A control cabinet hangs off the end of a robot's traverse beam. This part reaches out from under the beam and carries the cabinet's floor.

Measured from the beam's end, with the beam's underside as the height datum:
- The beam has four M8 threads in its underside, 30 and 110 mm in from the end and 45 mm to each side of the centre line. The beam is 171 mm wide.
- The cabinet's floor lies level with the beam's underside. It has four 5.5 mm holes, 69.5 and 299.5 mm out from the end and 50 mm to each side. Its screws are driven from inside the cabinet, and nobody can hold a nut below.
- The filled cabinet weighs 28 kg, centred 210 mm out. Take all of it on this part.
- The pedestal's top begins 285 mm in from the end.
- Indoor use, with oil mist. 300 a year.

With 275 N hanging 210 mm past the beam, a flat plate would be strong enough but springy. A 170 mm strip of 4.76 mm steel would sag 3.9 mm at the cabinet's centre. Turning both long edges down by 27 mm makes a channel, and the same sum gives 0.15 mm.

The greatest bending is at the first pair of M8 holes: 275 N x 0.24 m = 66 Nm, or 36 MPa with the holes taken out of the section.

The part is laser-cut from S235 and bent twice, with 6 mm inside radii. At 4.76 mm the plate holds nearly six turns of M5 thread, so the floor screws go straight into it and need no nuts. It runs from 330 mm outside the beam's end to 125 mm inside, short of the pedestal. Powder coating protects it.

The model, in CadQuery:

```python
"""Cabinet support."""

import cadquery as cq

PLATE_5 = 4.76
PLATE_10 = 9.53
PLATE_BEND = 6
CLEARANCE = {3: 3.4, 4: 4.5, 5: 5.5, 6: 6.6, 8: 9, 10: 11, 16: 18}
SUPPORT_FROM, SUPPORT_TO, SUPPORT_W, SUPPORT_H = -330, 125, 170, 27
SUPPORT_BOLTS = [(x, y) for x in (30, 110) for y in (-45, 45)]
FLOOR_SCREWS = [(x, y) for x in (-290, -60) for y in (-50, 50)]

length = SUPPORT_TO - SUPPORT_FROM

inside = (
    cq.Workplane("XY", origin=(SUPPORT_FROM, 0, -SUPPORT_H))
    .box(length, SUPPORT_W - 2 * PLATE_5, SUPPORT_H - PLATE_5, centered=(False, True, False))
    .edges("|X and >Z")
    .fillet(PLATE_BEND)
)

support = (
    cq.Workplane("XY", origin=(SUPPORT_FROM, 0, -SUPPORT_H))
    .box(length, SUPPORT_W, SUPPORT_H, centered=(False, True, False))
    .edges("|X and >Z")
    .fillet(PLATE_BEND + PLATE_5)
    .cut(inside)
)

support = (
    support.copyWorkplane(cq.Workplane("XY"))
    .pushPoints(SUPPORT_BOLTS)
    .hole(CLEARANCE[8])
)
support = (
    support.copyWorkplane(cq.Workplane("XY"))
    .pushPoints([(x - PLATE_10, y) for x, y in FLOOR_SCREWS])
    .hole(5)
)

result = support
```
